- Quarter-turn stud of a door latch: a screwdriver turns it from outside, and it turns a pawl inside.
- Datum: the door's front face, on the stud's axis.
- Door: 1.5 mm steel. Hole 9.8 mm, with two opposite notches out to 6.6 mm radius, each 130 degrees wide. They must limit the turn to 90 degrees.
- Disc spring behind the door: 20 mm outside, 10.2 mm bore. It must be held at 0.8 mm height, where it presses with about 220 N. Nothing but the pawl may press on it.
- Pawl: 2 mm steel, front face 2.3 mm behind the datum, with a 6.1 mm square hole, corners R1.2. It must never come off.
- Turning effort about 0.4 N·m, so that vibration can't open the latch.
- The notches must not show from outside.
- Indoor, 6,000 a year.

Slot, stops, shoulder and square all belong on one small piece, and 6,000 a year pays for a die, so the stud is die-cast in zinc.

- **Head:** 14.5 mm across, to cover notches that span 13.2 mm. It is 7.5 mm high, with a slot 2 mm wide and 3.5 mm deep.
- **Stops:** two lugs, 40 degrees wide, run in the 130-degree notches, which leaves 90 degrees of turn. They are 1.2 mm long and end 0.3 mm inside the door, so they never touch the spring.
- **Shank:** 9.5 mm. Its shoulder lies 2.3 mm behind the door's front and seats the pawl, which sets the spring at 0.8 mm whatever the riveting force.
- **Square:** 6 mm, to turn the pawl. Its end is riveted over to a 9 mm head. The spring's 220 N on about 35 mm² is only 6 MPa.

The root radius of the shank is sunk into the head, so that the head lies flat on the door.

The model, in CadQuery:

```python
"""Latch stud."""

import math

import cadquery as cq

SHEET, THIN = 2, 1.5
STUD_D = 9.5
STUD_HEAD = 14.5
STUD_HEAD_HEIGHT = 7.5
STUD_SLOT = (2, 3.5)
STUD_SQUARE = 6
SQUARE_R = 1.2
PEEN_D, PEEN_HEIGHT, PEEN_R = 9, 1.5, 1.2  # the square's end, as riveted over the pawl
STUD_HEAD_DRAFT, STUD_DRAFT, STUD_HEAD_R, STUD_ROOT_R = 3, 0.9, 1, 0.5
STOP_R, STOP_ANGLE, STOP_LUGS = 6.3, 40, (0, 180)  # the stud's stop lugs
STOP_HEIGHT = THIN - 0.3  # they end inside the thinnest door, so that the spring never touches them
SPRING_FITTED = 0.8  # some 220 N, so that only a screwdriver turns the stud
PAWL_SEAT = THIN + SPRING_FITTED


def at_z(z):
    """Workplane (x, y) that extrudes upward."""
    return cq.Workplane("XY", origin=(0, 0, z))


def stud_square(z, height):
    return at_z(z).rect(STUD_SQUARE, STUD_SQUARE).extrude(height).edges("|Z").fillet(SQUARE_R)


def stud_body():
    """Slotted head, stop lugs, the shank whose shoulder sets the spring's height, and the square that turns the pawl."""
    width, depth = STUD_SLOT
    head_r, shank_r = STUD_HEAD / 2, STUD_D / 2
    head_top_r = head_r - STUD_HEAD_HEIGHT * math.tan(math.radians(STUD_HEAD_DRAFT))
    shank_end_r = shank_r - PAWL_SEAT * math.tan(math.radians(STUD_DRAFT))
    body = (
        cq.Workplane("XZ")
        .moveTo(0, -PAWL_SEAT)
        .lineTo(shank_end_r, -PAWL_SEAT)
        .lineTo(shank_r, 0)
        # sinks the shank's root radius into the head
        .threePointArc((shank_r + STUD_ROOT_R, STUD_ROOT_R), (shank_r + 2 * STUD_ROOT_R, 0))
        .lineTo(head_r, 0)
        .lineTo(head_top_r, STUD_HEAD_HEIGHT)
        .lineTo(0, STUD_HEAD_HEIGHT)
        .close()
        .revolve(360, (0, 0, 0), (0, 1, 0))
        .faces(">Z")
        .edges()
        .fillet(STUD_HEAD_R)
    )

    top, bottom = STUD_HEAD_HEIGHT, STUD_HEAD_HEIGHT - depth
    root = width / 2 - depth * math.tan(math.radians(STUD_HEAD_DRAFT))
    slot = (
        cq.Workplane("YZ", origin=(-STUD_HEAD, 0, 0))
        .polyline([(-width / 2, top), (-root, bottom), (root, bottom), (width / 2, top)])
        .close()
        .extrude(2 * STUD_HEAD)
        .edges("|X and <Z")
        .fillet(STUD_ROOT_R)
    )
    body = body.cut(slot)

    x = STOP_R * math.cos(math.radians(STOP_ANGLE / 2))
    y = STOP_R * math.sin(math.radians(STOP_ANGLE / 2))
    stop = (
        at_z(-STOP_HEIGHT)
        .moveTo(0, 0)
        .lineTo(x, -y)
        .threePointArc((STOP_R, 0), (x, y))
        .close()
        .extrude(STOP_HEIGHT + STUD_ROOT_R)
    )
    for lug in STOP_LUGS:
        body = body.union(stop.rotate((0, 0, 0), (0, 0, 1), lug))
    return body.union(stud_square(-PAWL_SEAT - SHEET, SHEET))


peen = (
    at_z(-PAWL_SEAT - SHEET - PEEN_HEIGHT)
    .circle(PEEN_D / 2)
    .extrude(PEEN_HEIGHT)
    .faces("<Z")
    .edges()
    .fillet(PEEN_R)
)

result = stud_body().union(peen)
```
